- Inside a hollow plastic foot board, this part takes the screws that hold an upright display post on the outside.
- The wall between is flat and 5 mm thick; the post is 12 mm thick.
- Datum: deck height on the post's centreline. M6 screws come through at ±36 mm, 50 mm below and 90 mm above.
- A 5 mm cable passes 30 mm below the datum, in a rubber grommet whose inner lip is 14 mm across.
- Room inside: from 80 mm below to 110 mm above the datum.
- A push of 100 N on top of the display, 550 mm up, pulls each upper screw with about 200 N.
- The fitter reaches it with one hand, through a hatch.
- Dry indoors. 40 a year.

Four loose nuts would dig into a 5 mm plastic wall and be hard to hold through a hatch. One steel plate with four threads solves both: the fitter holds a single piece, and the wall is clamped between two flat faces.

It is laser-cut from 6 mm S235, drilled and tapped. That thickness gives the M6 screws one diameter of thread, ample for 200 N each, and zinc plating is enough indoors.

The size follows from the screws. The plate reaches 12 mm past each hole centre, which makes 96 x 164 mm, and fits the room inside. The corners have 8 mm radii.

A 20 mm hole lets the grommet's 14 mm lip and the cable through, so the plate lies flat on the wall instead of on rubber.

The part in CadQuery (millimetres):

```python
"""Screen plate, drawn lying flat: the origin is the datum, y points up the wall, and z = 0 is the face against the wall."""

import cadquery as cq

SIDES = (-1, 1)
PLATE_T = 6
SCREEN_SCREW_Y = 36
SCREEN_FOOT_Z = (-50, 90)
SCREEN_CABLE_Z = (-30, 300)

SCREEN_FEET = [(side * SCREEN_SCREW_Y, z) for side in SIDES for z in SCREEN_FOOT_Z]

low, high = SCREEN_FOOT_Z
result = (
    cq.Workplane("XY")
    .moveTo(0, (low + high) / 2)
    .rect(2 * SCREEN_SCREW_Y + 24, high - low + 24)
    .extrude(PLATE_T)
    .edges("|Z")
    .fillet(8)
    .pushPoints(SCREEN_FEET)
    .circle(6 / 2)
    .cutBlind(PLATE_T)
    .pushPoints([(0, SCREEN_CABLE_Z[0])])
    .circle(20 / 2)
    .cutBlind(PLATE_T)
)
```
